Output body of a robot reducer, 5,000 a year. Depths start at its output face, angles at crank 1.

Robot link: 130 mm spigot, under 5 mm long; eighteen M10 on 224 mm, in sixes 13° apart centred on 60, 180 and 300°; six M16 on 172 mm, 10° either side of those centres; 8 mm dowel at radius 95, 300°. A seal runs on 245 mm, depth 10 to 23.

Balls of 15.875 mm run on 225 mm at depth 35, bearing at 40° on the output side of your track. Three 58 mm bearing cups at radius 63 back at depth 25 and push 19 kN outward.

Two discs orbit 2.2 mm between 47 and 85; pass through them between the cranks, inside radius 100. An end plate seats at 85.5 with paired M16 screws, 82.5 out and 25 apart, and 10 mm taper pins at radius 62.5, 53/173/293°. Centre clear 45 mm. Torque 3,100 N m, crash 14,000, tilt 7,000.

The torque has to cross two moving discs to reach the end plate, so I forge the carrier in C45 with three posts in one piece. Each post widens outward to about 59 mm, which fills the space between the cranks and leaves room for two M16 threads, 32 mm deep, and a taper pin. The corners are rounded to 10 mm.

The ball track is cut into the body itself and induction-hardened. A separate inner ring would eat into the wall round the cup seats.

The cups rest on circlips. Their lip is 2 mm, and 19 kN shears it at 19,000 / (π × 61 × 2) = 50 MPa. Three 107 mm pockets, 21 mm deep, give access to those circlips from the front and take weight out of the face.

Track, cup seats and taper holes are ground with the end plate screwed on, so that all three cranks line up.

CAD program (CadQuery, mm):

```python
"""Output carrier."""

import cadquery as cq
from math import atan2, cos, degrees, hypot, radians, sin, sqrt, tan

EDGE, BREAK = 0.5, 0.4          # chamfers on outer edges, and at the mouths of bores
CORNER = 0.8                    # radius in loaded inside corners
DISCS_FROM, DISC_PITCH = 47, 19
DISCS_TO = DISCS_FROM + 2 * DISC_PITCH
BAND_FROM = 45                              # the housing's front shoulder; its band of pin grooves ends with the discs
FACE_GAP = 0.5                              # the hard crank washers guide the discs; carrier and end plate stand back by this much
POSTS_FROM, POSTS_TO = DISCS_FROM - FACE_GAP, DISCS_TO + FACE_GAP
BALL_D = 15.875
BALL_CIRCLE = 225
CONTACT_ANGLE, TRACK_R = 40, 8.2
BALL_SQUEEZE = 0.008                                    # at each contact: a preload of 22 kN, a fifth of the static rating
BALL_FROM_BACK = 10
FRONT_BALLS = BAND_FROM - BALL_FROM_BACK
TRACK_OFFSET = TRACK_R - BALL_D / 2 + BALL_SQUEEZE
TRACK_DR, TRACK_DZ = TRACK_OFFSET * cos(radians(CONTACT_ANGLE)), TRACK_OFFSET * sin(radians(CONTACT_ANGLE))
CRANKS, CRANK_R = 3, 63
CRANK_ANGLES = [k * 360 / CRANKS for k in range(CRANKS)]
POST_ANGLES = [a + 180 / CRANKS for a in CRANK_ANGLES]
OUTPUT_D, OUTPUT_W = 245, 25                # 245 h7, also the seal's track
SHOULDER_D, PLATE_TO = 220, 116
CENTRE_D = 53
POCKET_D, POCKET_DEPTH = 107, 21
RECESS_D, SPIGOT_D, SPIGOT_DEPTH = 120, 130, 5          # 130 H7 pilot for the robot's link
SMALL_TAP_D, SMALL_TAP_CIRCLE, SMALL_TAP_STEP, SMALL_TAPS = 10, 224, 13, 6
LARGE_TAP_D, LARGE_TAP_CIRCLE, LARGE_TAP_SPREAD = 16, 172, 10
SMALL_TAP_DEPTH, LARGE_TAP_DEPTH = 17, 24
INDEX_D, INDEX_R, INDEX_DEPTH = 8, 95, 14               # dowel hole in the output face
POST_INNER, POST_OUTER, POST_HALF_INNER, POST_HALF_OUTER = 48, 96, 13, 37
POST_CORNER = 10
SCREW_D, SCREW_R, SCREW_PITCH = 16, 82.5, 25
SCREW_TAP_DEPTH = 32
LOCATOR_MOUTH_D, LOCATOR_R, LOCATOR_TURN = 12, 62.5, -7
LOCATOR_D, LOCATOR_L, LOCATOR_TAPER = 10, 40, 1 / 50    # taper pin ISO 8736
LOCATOR_IN_POST, LOCATOR_HOLE_DEPTH = 18, 21
LOCATOR_DRIVE = 0.25                                    # driven this far past a hand's seat; about 7 kN on its M6 thread draws it again
LOCATOR_FROM = POSTS_TO - LOCATOR_IN_POST
LOCATOR_MOUTH = LOCATOR_FROM + LOCATOR_L + 0.5
LOCATOR_DRILL_D = 9.7
PITCHES = {10: 1.5, 12: 1.75, 16: 2}                    # ISO metric coarse
TAP_RUNOUT = 2.5                                        # pitches of plain hole under a blind thread
DRILL_POINT = 140
CUP_D = 58
TAPER_W = 20
CUP_SEAT_D = CUP_D - 0.01                               # held to JS5, which gives the cups an M5 seat
WASHER_T = 2
CRANK_FROM = DISCS_FROM - WASHER_T - TAPER_W
BORE_CLIP_T, BORE_GROOVE_D, BORE_GROOVE_W = 2, 61, 2.15         # DIN 984 circlip for a 58 bore
FRONT_GROOVE = CRANK_FROM - BORE_CLIP_T


def polar(r, angle):
    return r * cos(radians(angle)), r * sin(radians(angle))


def turned(point, angle):
    return polar(hypot(*point), degrees(atan2(point[1], point[0])) + angle)


CRANK_SPOTS = [polar(CRANK_R, a) for a in CRANK_ANGLES]
SCREW_SPOTS = [turned((SCREW_R, side * SCREW_PITCH / 2), a) for a in POST_ANGLES for side in (-1, 1)]
LOCATOR_SPOTS = [polar(LOCATOR_R, a + LOCATOR_TURN) for a in POST_ANGLES]
SMALL_TAP_SPOTS = [polar(SMALL_TAP_CIRCLE / 2, a + (k - (SMALL_TAPS - 1) / 2) * SMALL_TAP_STEP) for a in POST_ANGLES for k in range(SMALL_TAPS)]
LARGE_TAP_SPOTS = [polar(LARGE_TAP_CIRCLE / 2, a + side * LARGE_TAP_SPREAD) for a in POST_ANGLES for side in (-1, 1)]
INDEX_SPOT = polar(INDEX_R, POST_ANGLES[-1])


def section(*points):
    """A closed half section (r, z) in the XZ plane. A point with a third number is reached by an arc of that radius."""
    outline = cq.Workplane("XZ").moveTo(*points[0])
    for point in points[1:]:
        if len(point) == 3:
            outline = outline.radiusArc(point[:2], point[2])
        else:
            outline = outline.lineTo(*point)
    return outline.close()


def bore_tool(d, start, end):
    """What a through bore takes away, with a chamfer at both mouths."""
    return section(
        (0, start), (d / 2 + BREAK, start), (d / 2, start + BREAK),
        (d / 2, end - BREAK), (d / 2 + BREAK, end), (0, end)).revolve(360, (0, 0), (0, 1))


def drilled_depth(d, thread_depth):
    """Full-diameter depth of the tap drill under a blind thread."""
    return thread_depth + TAP_RUNOUT * PITCHES[d]


def point_length(d):
    return d / 2 / tan(radians(DRILL_POINT / 2))


def tapped_tool(d, depth):
    """What a blind tapped hole takes away, from z = 0 along +z."""
    core, deep = d - PITCHES[d], drilled_depth(d, depth)
    return section(
        (0, 0), (d / 2 + BREAK, 0), (d / 2, BREAK), (d / 2, depth), (core / 2, depth),
        (core / 2, deep), (0, deep + point_length(core))).revolve(360, (0, 0), (0, 1))


def reamed_tool(d, depth):
    """What a blind reamed hole takes away, from z = 0 along +z: it is drilled 0.2 smaller and 1 deeper."""
    core = round(d - 0.2, 1)
    return section(
        (0, 0), (d / 2 + BREAK, 0), (d / 2, BREAK), (d / 2, depth), (core / 2, depth),
        (core / 2, depth + 1), (0, depth + 1 + point_length(core))).revolve(360, (0, 0), (0, 1))


def pocket_tool(d, depth):
    """What a round pocket takes away, from z = 0 along +z: its mouth is broken and its floor blended."""
    return section(
        (0, 0), (d / 2 + BREAK, 0), (d / 2, BREAK), (d / 2, depth - CORNER),
        (d / 2 - CORNER, depth, -CORNER), (0, depth)).revolve(360, (0, 0), (0, 1))


def taper_hole(z):
    """(r, z) on the wall of a locating pin's hole."""
    return (LOCATOR_D + (z - LOCATOR_FROM - LOCATOR_DRIVE) * LOCATOR_TAPER) / 2, z


def locator_tool():
    """What the hole of a locating pin takes away from post and end plate: one taper through both, under a plain mouth."""
    mouth, core, floor = LOCATOR_MOUTH_D / 2, LOCATOR_DRILL_D / 2, POSTS_TO - LOCATOR_HOLE_DEPTH
    return section(
        (0, floor - 1 - point_length(LOCATOR_DRILL_D)), (core, floor - 1), (core, floor), taper_hole(floor), taper_hole(LOCATOR_MOUTH),
        (mouth, LOCATOR_MOUTH + point_length(LOCATOR_MOUTH_D - 2 * taper_hole(LOCATOR_MOUTH)[0])), (mouth, PLATE_TO - BREAK),
        (mouth + BREAK, PLATE_TO), (0, PLATE_TO)).revolve(360, (0, 0), (0, 1))


def inner_track(balls_at, outward):
    """Centre, bottom and shoulder end (r, z) of an inner ball track; outward is +1 or -1, away from the discs."""
    r, z = BALL_CIRCLE / 2 + TRACK_DR, balls_at - outward * TRACK_DZ
    return (r, z), (r - TRACK_R, z), (SHOULDER_D / 2, z + outward * sqrt(TRACK_R ** 2 - (r - SHOULDER_D / 2) ** 2))


def carrier_post():
    """One carrier post about +x."""
    return (
        cq.Workplane("XY", origin=(0, 0, POSTS_FROM))
        .polyline([(POST_INNER, -POST_HALF_INNER), (POST_OUTER, -POST_HALF_OUTER), (POST_OUTER + 1, 0), (POST_OUTER, POST_HALF_OUTER), (POST_INNER, POST_HALF_INNER)])
        .close()
        .extrude(POSTS_TO - POSTS_FROM)
        .intersect(cq.Workplane("XY").circle(POST_OUTER).extrude(PLATE_TO))
        .edges("|Z")
        .filter(lambda edge: abs(edge.Center().y) > 1)
        .fillet(POST_CORNER)
    )


face, shoulder, recess = OUTPUT_D / 2, SHOULDER_D / 2, RECESS_D / 2
_, bottom, top = inner_track(FRONT_BALLS, -1)
cuts = [(pocket_tool(POCKET_D, POCKET_DEPTH), CRANK_SPOTS), (bore_tool(CUP_SEAT_D, POCKET_DEPTH, POSTS_FROM), CRANK_SPOTS), (bore_tool(CENTRE_D, POCKET_DEPTH, POSTS_FROM), [(0, 0)]),
        (tapped_tool(SMALL_TAP_D, SMALL_TAP_DEPTH), SMALL_TAP_SPOTS), (tapped_tool(LARGE_TAP_D, LARGE_TAP_DEPTH), LARGE_TAP_SPOTS), (reamed_tool(INDEX_D, INDEX_DEPTH), [INDEX_SPOT]),
        (locator_tool(), LOCATOR_SPOTS)]
screw_hole = tapped_tool(SCREW_D, SCREW_TAP_DEPTH).rotate((0, 0, 0), (1, 0, 0), 180)

carrier = section(
    (0, POCKET_DEPTH), (recess - CORNER, POCKET_DEPTH), (recess, POCKET_DEPTH - CORNER, CORNER), (recess, SPIGOT_DEPTH),
    (SPIGOT_D / 2 - CORNER, SPIGOT_DEPTH), (SPIGOT_D / 2, SPIGOT_DEPTH - CORNER, CORNER), (SPIGOT_D / 2, EDGE), (SPIGOT_D / 2 + EDGE, 0),
    (face - EDGE, 0), (face, 2 * EDGE), (face, OUTPUT_W - EDGE), (face - EDGE, OUTPUT_W), (shoulder + CORNER, OUTPUT_W), (shoulder, OUTPUT_W + CORNER, CORNER), top, (*bottom, TRACK_R),
    (bottom[0], POSTS_FROM - EDGE), (bottom[0] - EDGE, POSTS_FROM), (0, POSTS_FROM)).revolve(360, (0, 0), (0, 1))

# posts
post = carrier_post()
for angle in POST_ANGLES:
    carrier = carrier.union(post.rotate((0, 0, 0), (0, 0, 1), angle))
reach = POST_OUTER + 1
carrier = carrier.edges(
    cq.selectors.BoxSelector((-reach, -reach, POSTS_FROM - 0.1), (reach, reach, POSTS_FROM + 0.1), boundingbox=True)
).fillet(CORNER)

for tool, spots in cuts:
    for x, y in spots:
        carrier = carrier.cut(tool.translate((x, y, 0)))

# circlip grooves; their 2 mm lip bears 50 kN, a crank's thrust is 19 kN at most
groove = cq.Workplane("XY").circle(BORE_GROOVE_D / 2).extrude(BORE_GROOVE_W)
for x, y in CRANK_SPOTS:
    carrier = carrier.cut(groove.translate((x, y, FRONT_GROOVE)))
for x, y in SCREW_SPOTS:
    carrier = carrier.cut(screw_hole.translate((x, y, POSTS_TO)))

result = carrier
```
